Job: frame and hold the front glass before the zoom camera in a robot's head, where patients look at it.

- The printed camera housing has a 40.2 mm hole in a flat face, right through its 4.5 mm wall.
- Glass: 48.8 mm in diameter, 2 mm thick at its edge and 5.5 mm in the middle, bonded in from the front.
- The camera's lens barrel, 32 mm across, ends 6 mm behind the face; the view must open outward from there.
- A second lens trim, 78 mm in diameter, is centred 78 mm to the side.
- Bonded in place, wiped with disinfectant, no sharp edges.
- One to a robot, 100 a year.

Everything here is round about one axis, so the ring is turned from 6061-T6 in two chuckings. At 100 a year that beats any mould, and metal gives a crisp rim next to the glass.

A spigot of 40 mm, 4 mm long, centres it in the housing with 0.1 mm all round for adhesive. The flange is 57 mm across, which leaves 10.5 mm to the neighbouring trim.

The glass sits in a 49 mm recess, 5 mm deep, on a ledge 2 mm wide. From the 36 mm bore the inside opens as a cone to 45 mm at the ledge, to keep the ring out of the camera's view. The straight bore sets the limit: it ends 7 mm ahead of the barrel, so at 25 degrees off the axis, about a zoom camera's wide end, it clears a front glass of up to 29 mm, but not the barrel's full 32 mm. The ring stands 9 mm off the face. The rim covers the glass's edge, though the crown still stands 0.5 mm proud. The outer edge is rounded by 1 mm for wiping cloths. The rim's inner edge, 49 mm across, stands 3 mm above the glass's edge, where a wiping hand meets it. A square corner there would miss the need for no sharp edges, so it is rounded by 0.5 mm.

The part in FreeCAD (millimetres):

```python
"""Zoom ring."""

import math

import FreeCAD as App
import Part
from FreeCAD import Vector

ZOOM_RING = 57


def rounded(points):
    """A face in the XZ plane through points (r, z) or (r, z, corner radius)."""
    corners = [Vector(p[0], 0, p[1]) for p in points]
    path = []
    for i, p in enumerate(points):
        corner = corners[i]
        if len(p) > 2 and p[2]:
            r = p[2]
            a = (corners[i - 1] - corner).normalize()
            b = (corners[(i + 1) % len(corners)] - corner).normalize()
            half = a.getAngle(b) / 2
            start = corner + a * (r / math.tan(half))
            middle = corner + (a + b).normalize() * (r / math.sin(half) - r)
            end = corner + b * (r / math.tan(half))
            path.append((start, middle, end))
        else:
            path.append((corner,))
    edges = []
    for i, place in enumerate(path):
        edges.append(Part.LineSegment(path[i - 1][-1], place[0]).toShape())
        if len(place) > 1:
            edges.append(Part.Arc(*place).toShape())
    return Part.Face(Part.Wire(edges))


def turned(points):
    """A section of points (r, z) or (r, z, corner radius), revolved about z."""
    return rounded(points).revolve(Vector(0, 0, 0), Vector(0, 0, 1), 360)


def lens_ring(d, length):
    """z runs forward from the camera housing's face; the spigot is bonded in the housing, and the glass in the mouth."""
    return turned([(18, -4), (20, -4), (20, 0), (d / 2 - 1, 0), (d / 2, 1), (d / 2, length, 1), (d / 2 - 4, length, 0.5), (d / 2 - 4, length - 5), (d / 2 - 6, length - 5), (18, 1)])


RING_L = {"zoom": 9, "wide": 20}

result = lens_ring(ZOOM_RING, RING_L["zoom"])
Part.show(result)
```
